A pair of plastic eyelids in a pet robot swings on one shaft, which is put in last and locks lids and return spring in place.

Datum: mid-width, x along the shaft; mm.
- Two plastic arms hold it, from x 8.9 to 20 on each side. The entry arm (+x) has a 2.17 hole, the far arm a 2.1 hole.
- Between them the lids turn on it, bore 2.2, by 70° and back at each blink. A spring of 2.6 inside diameter surrounds it at the middle.
- Side load 0.5 N at mid-span.
- It goes in by a straight push from +x, through all these holes, and must not turn or creep out afterwards.
- No rust in a room, no oil.
- 20,000 a year.

At 20,000 a year a headed wire pin is cheaper than a turned one, and 304 stainless needs no plating or oil. The shank is 2 mm, so it slides freely through all four bores. Strength doesn't decide it: the shank is loose in its bores, so at worst the pressed end under the head, from x 18 outward, carries it alone. 0.5 N at 18 mm gives 9 N mm, under 12 MPa, and 304 yields at about 200 MPa.

A pin knurled along its length would scrape the lids' bores on the way in. Only the last 2 mm under the head are knurled, to 2.25 mm. They reach the 2.17 mm hole at the end of the push and bite there, while the rest is a plain bearing surface. A 2.2 mm knurl would bite by only 0.03 mm, and a moulded hole of this size varies by about as much either way, so some pins would sit loose. At 2.25 mm the bite is 0.08 mm, and still 0.05 mm in a 2.2 mm hole.

The head, 3.2 mm across and 0.8 mm high, stops the pin at the arm's face, so its depth needs no gauge. From there the 40 mm shank just spans both arms. The far end is pointed by 0.5 mm to find the spring and the next bore.

The part in FreeCAD (millimetres):

```python
"""Lid shaft. It stands on its point: z = 0 is the brief's x = -20, and +z is its +x."""

import FreeCAD as App
import Part
from FreeCAD import Vector

LEAD_IN = 0.3
PIN_HEAD = (1.6, 0.4)
SHAFT_D = 2
SHAFT_L = 40
SEAT_D = 2.25
SEAT_L = 2
POINT = 0.5


def pin_profile(d, length, seat=0):
    """Radius and height, from point to head; a seat is a thicker length under the head."""
    r, head, top = d / 2, d * PIN_HEAD[0] / 2, length + d * PIN_HEAD[1]
    shank = [(r, length - seat - LEAD_IN), (SEAT_D / 2, length - seat), (SEAT_D / 2, length)] if seat else [(r, length)]
    return [(0, 0), (r - POINT, 0), (r, POINT), *shank, (head, length), (head, top), (0, top)]


d = SHAFT_D
length = SHAFT_L
seat = SEAT_L

points = [Vector(x, 0, z) for x, z in pin_profile(d, length, seat)]
profile = Part.Face(Part.makePolygon(points + [points[0]]))
pin = profile.revolve(Vector(0, 0, 0), Vector(0, 0, 1), 360)

result = pin
Part.show(result)
```
